- Holds a porous filter disc, 6 mm in diameter and 2 mm thick, where an actuator's barrel breathes.
- Seat in the aluminium wall: 8 mm in diameter, 4 mm deep, with a 4 mm air passage in the middle of its floor.
- Neither sleeve nor disc may stand above the wall.
- Air: up to 0.31 litres a second, in and out with each stroke.
- The disc must not fall through or blow out. It gives a little when squeezed.
- Dry, dusty air indoors.
- Two in each actuator, 800 a year.

With 4 mm of depth and a 2 mm disc, the sleeve divides in two: the upper half holds the disc, the lower half is a shoulder under it.

The disc's seat is 5.92 mm, so the 6 mm disc is squeezed by at least 0.08 mm and stays put without glue. Below it the bore narrows to 4 mm, like the passage in the wall. That leaves a ledge nearly 1 mm wide under the disc, and 0.31 l/s passes the 12.6 mm² opening at 25 m/s.

Outside, the sleeve is 8.04 mm, a heavy press fit in the 8 mm seat, with a 0.3 mm chamfer at the lower edge to start it straight. It goes in under an arbor press, before the disc. The wall then closes the disc's seat by about 0.03 mm, which brings the squeeze on the disc to about 0.11 mm. Its length of 4 mm brings it flush.

Free-cutting brass rod suits a small ring like this: it is turned and parted off, tumbled, and needs no coating indoors.

The part in build123d (millimetres):

```python
"""Breather sleeve."""

from build123d import *

EDGE = 0.3
BREATHER_D, FILTER_D = 8, 6
BREATHER_L, FILTER_T, BREATHER_PRESS, VENT_D = 4, 2, 0.04, 4
FILTER_SEAT_D = FILTER_D - 0.08  # the porous disc gives as it is pressed in


def disc(d, z0, z1, mode=Mode.ADD, at=((0, 0),)):
    with Locations(*[(x, y, (z0 + z1) / 2) for x, y in at]):
        Cylinder(d / 2, abs(z1 - z0), mode=mode)


def bore(d, z0, z1, at=((0, 0),)):
    disc(d, z0, z1, Mode.SUBTRACT, at)


def rims(builder, *circles):
    """The round edges of these (diameter, z)."""
    return [e for e in builder.edges().filter_by(GeomType.CIRCLE) if any(abs(2 * e.radius - d) < 0.005 and abs(e.arc_center.Z - z) < 0.005 and abs(e.normal().Z) > 0.99 for d, z in circles)]


outside = BREATHER_D + BREATHER_PRESS
with BuildPart() as sleeve:
    disc(outside, -BREATHER_L, 0)
    bore(VENT_D, -BREATHER_L, 0)
    bore(FILTER_SEAT_D, -FILTER_T, 0)
    chamfer(rims(sleeve, (outside, -BREATHER_L)), EDGE)

result = sleeve.part
```
